Design the housing over a robot vacuum's left wheel arm. Datum: body centre on the floor; x forward, y left, z up.

It sits on the chassis at z 26, on bosses for 2.9 mm screws at (−56, 120), (30, 155) and (74, 110.5). The arm pivots on a 4 mm pin at x 61, z 26, half-seated in the chassis, and drops 20 degrees. The 68 mm wheel fills y 110 to 128, axle at x −12, z 34 when up. The gear case, 22.2 mm in radius about the axle, fills y 129 to 146; stop it there against 40 N. A 24.4 mm motor leaves inward at x 43, z 47.

The arm's horn, x 50, rises to a spring at y 140.5, z 65.5, to be anchored at x −30 against 17.5 N. A drop switch, 6 × 12 mm, hangs from z 64.5 at (30.5, 120.5), its 2.2 mm screw at x 21.

The deck is at z 70, or 71.4 over x −26 to 2. 300,000 yearly.

This is a box open at the bottom, so one core can form its whole inside: moulded ABS, with 3 mm side walls and a 2.5 mm roof.

The seating plane runs through the pivot pin's axis. The housing therefore needs only the upper half of each seat, which the core forms without a slide, and the chassis closes it.

The roof is at 59 inside, but the wheel reaches 68. An arch of 34.9 mm radius rises over it, 0.9 mm clear of the tyre. Its crown at 71 fits under the deck's recess with 0.4 mm to spare. A short rib under the roof stops the gear case right above the axle, so the pin carries no net share of the wheel load. But the rib's middle lies 15.5 mm outboard of the tyre's, so 40 N also tilts the arm with 620 N mm. The pin's two seats, 42.5 mm apart, take that as about 15 N each, upward on the housing at the inner wall and downward on the chassis at the outer one. That is under 1.5 MPa on the seats, which ABS bears.

The spring hooks on a 4.4 mm post. Its 17.5 N acts 4 mm above the roof, which gives about 8 MPa at the root. The spring never lets go, and a sharp root can double that stress locally and in time start a crack. The root therefore has a 0.8 mm radius, which holds the local rise to about 50%; the spring's coils still clear it.

Openings let the horn and motor swing. A fork in the roof backs the drop switch, and a boss takes its screw.

CAD program (CadQuery, mm):

```python
"""Left wheel housing."""

from math import cos, radians
import cadquery as cq

SHELL = 3
WALL = 2.5
THIN = 2
DRAFT = 1
FINE_DRAFT = 0.6
ROOT_R = 1.2
THIN_R = 1
RIB_R = 0.8
DECK = 70
DECK_TOP = 73.5
BIG, SMALL = (3.2, 2.3, 6), (2.5, 1.7, 4.6)
WHEEL_GEAR = (46, 0.8, -0.3)
AXLE = (-12, 34)
ARM_Y = 129
WHEEL_R = 34
PIVOT = (73, -8)
HOUSING, HOUSING_SEAT, HOUSING_ROOF, HOUSING_SCREWS = (-51.5, 69.5, 105, 150.5), 26, 59, [(-56, 120), (30, 155), (74, 110.5)]
SPRING_Y, SPRING_POST_X, DROP_SWITCH, DROP_SWITCH_SCREW, DROP_SWITCH_Z = 140.5, -30, (30.5, 120.5), (21, 120.5), 64.5
SWITCH_BODY = (6, 12)

ARM_PIVOT = (AXLE[0] + PIVOT[0], AXLE[1] + PIVOT[1])


def rect(x0, x1, y0, y1, z, r=0):
    """A rectangle at height z, with its corners rounded by r."""
    plane = cq.Workplane("XY", origin=((x0 + x1) / 2, (y0 + y1) / 2, z))
    if r:
        return plane.sketch().rect(x1 - x0, y1 - y0).vertices().fillet(r).finalize()
    return plane.rect(x1 - x0, y1 - y0)


def disc(d, point, z):
    return cq.Workplane("XY", origin=(*point, z)).circle(d / 2)


def arch(r):
    """A cylinder round the axle, as deep as the housing."""
    return cq.Workplane("XZ", origin=(AXLE[0], HOUSING[2], AXLE[1])).circle(r).extrude(HOUSING[2] - HOUSING[3])


def tip_radius(gear):
    return gear[1] * (gear[0] / 2 + 1 + gear[2])


def horn_opening(z):
    """The arm's horn and its screw swing in it."""
    return rect(20, HOUSING[1] - 3.4, HOUSING[2] + 3.4, HOUSING[3] - 3.4, z, 2)


x0, x1, y0, y1 = HOUSING
roof = HOUSING_ROOF + WALL

housing = rect(x0, x1, y0, y1, HOUSING_SEAT, 5).extrude(roof - HOUSING_SEAT, taper=FINE_DRAFT)
housing = housing.union(
    rect(x0 + 6, 30, y0 + 0.45, ARM_Y + 2, HOUSING_ROOF)
    .extrude(DECK_TOP - HOUSING_ROOF, taper=FINE_DRAFT)
    .intersect(arch(WHEEL_R + 3))
)

# screw lugs, each reaching 7.5 inward from its screw
for (x, y), inward in zip(HOUSING_SCREWS, (0, -90, 180)):
    housing = housing.union(
        cq.Workplane("XY", origin=(x, y, HOUSING_SEAT))
        .transformed(rotate=(0, 0, inward))
        .center(7.5 / 2, 0)
        .slot2D(7.5 + 7, 7)
        .extrude(WALL)
    )

# housing room, with the wheel's well
room = (
    rect(x0 + SHELL, x1 - SHELL, y0 + SHELL, y1 - SHELL, HOUSING_SEAT, 2)
    .extrude(HOUSING_ROOF - HOUSING_SEAT, taper=FINE_DRAFT)
    .faces(">Z")
    .edges()
    .fillet(ROOT_R)
)
well = (
    rect(x0 + 6, 30, y0 + SHELL + 0.1, ARM_Y + 0.1, HOUSING_ROOF - 25)
    .extrude(DECK_TOP - HOUSING_ROOF + 25, taper=FINE_DRAFT)
    .intersect(arch(WHEEL_R + 0.9))
)
well = well.edges().filter(lambda e: e.positionAt(0.5).z > HOUSING_ROOF).fillet(THIN_R)
housing = housing.cut(room).cut(well).cut(horn_opening(HOUSING_ROOF - THIN).extrude(THIN))

# backs the drop switch
fork = rect(15, DROP_SWITCH[0] + 0.5, DROP_SWITCH[1] - 8.1, DROP_SWITCH[1] + 8.1, HOUSING_ROOF).extrude(WALL).cut(
    cq.Workplane("XY", origin=(*DROP_SWITCH, HOUSING_ROOF))
    .rect(SWITCH_BODY[0] + 0.3, SWITCH_BODY[1] + 0.3)
    .extrude(WALL)
)
opening = (
    horn_opening(HOUSING_ROOF)
    .extrude(WALL)
    .union(rect(SPRING_POST_X + 8, 25, SPRING_Y - 4, SPRING_Y + 4, HOUSING_ROOF).extrude(WALL))
    .union(rect(16, 25, ARM_Y - 0.4, SPRING_Y, HOUSING_ROOF).extrude(WALL))
    .cut(fork)
)
housing = housing.cut(opening)

# motor notch
housing = housing.cut(
    rect(21, ARM_PIVOT[0] - 3.6, y0 - 3, y0 + 5.2, roof).extrude(HOUSING_SEAT - roof, taper=3)
)

# spring post, and the drop switch's screw boss
housing = (
    housing
    .union(disc(4.4, (SPRING_POST_X, SPRING_Y), roof).extrude(DECK - 0.5 - roof, taper=FINE_DRAFT))
    .union(disc(SMALL[2], DROP_SWITCH_SCREW, roof).extrude(DROP_SWITCH_Z - roof, taper=DRAFT))
    .union(disc(SMALL[2], DROP_SWITCH_SCREW, HOUSING_ROOF).extrude(-1.6))
)

# the arm's top stop
arm_r = round(tip_radius(WHEEL_GEAR)) + 3.2
stop_z = AXLE[1] + arm_r / cos(radians(3.6)) + 0.02
housing = housing.union(
    rect(AXLE[0] - 1, AXLE[0] + 0.6, ARM_Y + 3, ARM_Y + 8, stop_z).extrude(HOUSING_ROOF - stop_z)
)

# root of the spring's post, which is always loaded
housing = housing.edges(cq.selectors.NearestToPointSelector((SPRING_POST_X, SPRING_Y, roof))).fillet(RIB_R)

# screw holes and the arm's pivot
housing = (
    housing
    .cut(disc(SMALL[1], DROP_SWITCH_SCREW, HOUSING_ROOF - 0.4).extrude(DROP_SWITCH_Z - HOUSING_ROOF + 0.4))
    .cut(
        cq.Workplane("XY", origin=(0, 0, HOUSING_SEAT))
        .pushPoints(HOUSING_SCREWS)
        .circle(BIG[0] / 2)
        .extrude(WALL)
    )
    .cut(
        cq.Workplane("XZ", origin=(ARM_PIVOT[0], y0 - 1, ARM_PIVOT[1]))
        .circle(4.1 / 2)
        .extrude(y0 - y1 - 2)
    )
)

result = housing
```
